Four of these columns hold up the cross-members of an indoor lighting frame, so 20,000 are needed a year. Each stands between two level steel plates, 3 mm thick, whose facing sides are 289 mm apart, and is joined to them for good. From the column's axis, each plate reaches 20 mm to three sides and 50 mm to the fourth. An M8 bolt passes through each plate on the axis, and another 35 mm from it toward the long side. Washers are 18 mm across and nuts 17.9 mm. After the column and its plates are coated, the lower bolt and the upper nut on the axis are put in from the long side, and the bolt is turned there with a ring spanner. The column carries 42 N downward, a quarter of the weight of the lamps and the frame above the columns. The frame also uses 10,000 cross-members a year, each 1,350 mm long, which may share tooling with it.

Strength does not settle this part: 42 N on 189 mm² of steel is about 0.2 MPa. Access to the bolts on the axis does, and it rules out a closed tube.

The column is a lipped channel, 40 x 40 mm in 1.5 mm S235, open toward the plates' long side. Its 8 mm lips stiffen the free edges and leave a 24 mm opening, which passes the 18 mm washer with 3 mm to spare on each side. The front of the lips is 20 mm from the axis, so the outer bolt's washer clears them by 6 mm, which leaves room for a weld bead.

The section is roll formed on the same rolls as the cross-members and cut off square at 289 mm, so the ends meet the plates ready for welding. It is powder coated after welding, and the open side lets the powder in.

CAD program (CadQuery, mm):

```python
"""Post, the column laid along x: its axis is at z = 20, and its open side, toward the plates' long side, faces up (+z)."""

import cadquery as cq

RISE = 300  # top of the rack that the frame stands on to the cross-member's underside
SECTION, SECTION_LIP = 40, 8
SECTION_T = 1.5
TAB_T = 3  # the plate at each end
BRACKET_T = 5  # a steel bracket between the rack and the lower plate
POST_L = RISE - BRACKET_T - 2 * TAB_T
length = POST_L
width = SECTION
height = SECTION
lip = SECTION_LIP
t = SECTION_T

channel = (
    cq.Workplane("XY", origin=(0, 0, height / 2))
    .box(length, width, height)
    .edges("|X")
    .fillet(2 * t)
)
bore = (
    cq.Workplane("XY", origin=(0, 0, height / 2))
    .box(length, width - 2 * t, height - 2 * t)
    .edges("|X")
    .fillet(t)
)
mouth = cq.Workplane("XY", origin=(0, 0, height)).box(length, width - 2 * lip, height)

result = channel.cut(bore).cut(mouth)
```
